Design the pin that carries the pull between a gripper's arm and its cast crossmember. Three layers lie on its axis. Measured outward from the arm plate's outer face:
- the plate's tongue, −6 to 0 mm, hole 16 mm, very hard steel
- the crossmember's deck, 1.5 to 13 mm, hole 19.97 mm, cast steel
- a joint pad, 13 to 26 mm, hole 20 mm

Tongue and pad pull together against the deck with up to 48 kN, reversing in part with every grip. No play is allowed in the deck. The pin goes in from the pad's side and must not travel through. A second one faces it on the same axis, 100 mm away between their inner ends, and the workshop must be able to get both out again. 1,600 a year.

Held on both sides of the deck, the pin is in double shear. The thin end decides: 24 kN over 16 mm diameter is about 120 MPa. A pin held by the pad alone would also bend in its hole.

The main length is ground to 20 mm, a 0.03 mm press in the deck, and runs flush to the pad's top. The inner 6 mm is 15.98 mm for the tongue. The step between them stops on the tongue, so the pin can't be driven too far. A taper in the 1.5 mm gap under the deck leads the press fit in.

The step's inner corner has a 0.4 mm radius. The 24 kN also bends the thin end there, with about 165 MPa. A sharp corner would triple this to about 500 MPa, roughly all that turned steel of 45 HRC endures under a reversing load. To clear the radius, the tongue's hole needs a 0.5 mm chamfer on its outer edge, which I ask of the arm plate's designer. The tongue then bears on 5 mm of the pin, with about 300 MPa, and the bending rises to about 180 MPa. The radius little more than doubles that, so it stays under 400 MPa.

The inner end is flat and open to the arm's inside. A screw jack between the two facing pins presses them out.

I turn it from 42CrMo4 and harden it to 45 HRC, since the tongue bears on it with about 300 MPa.

The model, in build123d:

```python
"""Dowel. In double shear, between the pad and the plate's tongue; a screw jack between an arm's two dowels presses them out.

z runs outward from midway between the two dowels; the arm plate's outer face lies at z = 56.
"""

from build123d import *

ROOF_Z = 57.5
ARM_Z, PLATE_T = 56, 6
INSIDE_Z = ARM_Z - PLATE_T
PAD_TOP = 82
DOWEL_D = 20
DOWEL_END_D, DOWEL_PLAY = 16, 0.02  # the end in the plate's tongue; the shoulder stops on it
DOWEL_STEP_R = 0.4  # in the shoulder's inner corner, against fatigue; a 0.5 chamfer on the tongue's hole clears it


def outline(corners, plane=Plane.XY):
    """A polygon whose corners (u, v, radius) are rounded."""
    wire = Wire.make_polygon([c[:2] for c in corners])
    face = Face(wire)
    for u, v, *radius in corners:
        if radius and radius[0]:
            face = face.fillet_2d(radius[0], [face.vertices().sort_by_distance((u, v, 0))[0]])
    return plane * (face if face.normal_at().Z > 0 else -face)


def section(points):
    """Half the section of a turned piece, as (diameter, z, corner radius)."""
    return outline([(d / 2, *rest) for d, *rest in points], Plane.XZ)


DOWEL = [(0, INSIDE_Z), (DOWEL_END_D - DOWEL_PLAY - 1, INSIDE_Z), (DOWEL_END_D - DOWEL_PLAY, INSIDE_Z + 0.5), (DOWEL_END_D - DOWEL_PLAY, ARM_Z, DOWEL_STEP_R),
         (DOWEL_D - 1, ARM_Z), (DOWEL_D, ROOF_Z), (DOWEL_D, PAD_TOP - 0.5), (DOWEL_D - 1, PAD_TOP), (0, PAD_TOP)]
points = DOWEL

with BuildPart() as part:
    revolve(section(points), Axis.Z)

result = part.part
```
